A robot's pedestal has a round opening in the underside of its top plate, through which a fitter reaches cables and a plugged grease drain. This part closes it from below.
- Opening: Ø304 mm, on the datum axis.
- Six M6 threads, 12 mm deep, on a Ø324 circle about the same axis.
- Clear space on the underside: Ø460 mm.
- It carries only its own weight and any grease that drips, and keeps dust and hands out.
- It is taken off by hand from underneath.
- Yearly need: 300.

Nothing presses on this cover, so a flat disc will do. It is laser-cut from 3 mm S235 and painted; at π/4 × 0.34² × 0.003 × 7,850 = 2.1 kg one hand can hold it up while the other starts a screw.

The disc is Ø340, which overlaps the opening by 18 mm all round. Six 6.6 mm holes on the Ø324 circle leave 4.7 mm of metal to the outer edge and 6.7 mm to the opening, so each screw clamps on solid plate. The outer edge is broken after cutting because a hand grips it there. There is no seal: the cover stops dust and catches drips, and the gear room above is closed by its own plug.

The model, in build123d:

```python
"""Access cover."""

import math
from build123d import *

CLEAR = {3: 3.4, 4: 4.5, 5: 5.5, 6: 6.6, 8: 9, 10: 11, 12: 13.5, 16: 17.5, 20: 22}  # ISO 273, medium


def polar(r, angle, x=0, y=0):
    return x + r * math.cos(math.radians(angle)), y + r * math.sin(math.radians(angle))


def ring(count, circle, start=None):
    """Points on a pitch circle; the first lies half a step from x."""
    return [polar(circle / 2, (180 / count if start is None else start) + 360 * k / count) for k in range(count)]


ACCESS_COVER = 340
ACCESS_SCREWS = ring(6, 324)
COVER_THICK = 3
d = ACCESS_COVER
holes = ACCESS_SCREWS
screw = 6
thick = COVER_THICK
bore = 0

with BuildPart() as cover:
    with BuildSketch():
        Circle(d / 2)
        if bore:
            Circle(bore / 2, mode=Mode.SUBTRACT)
        with Locations(*holes):
            Circle(CLEAR[screw] / 2, mode=Mode.SUBTRACT)
    extrude(amount=thick)

result = cover.part
```
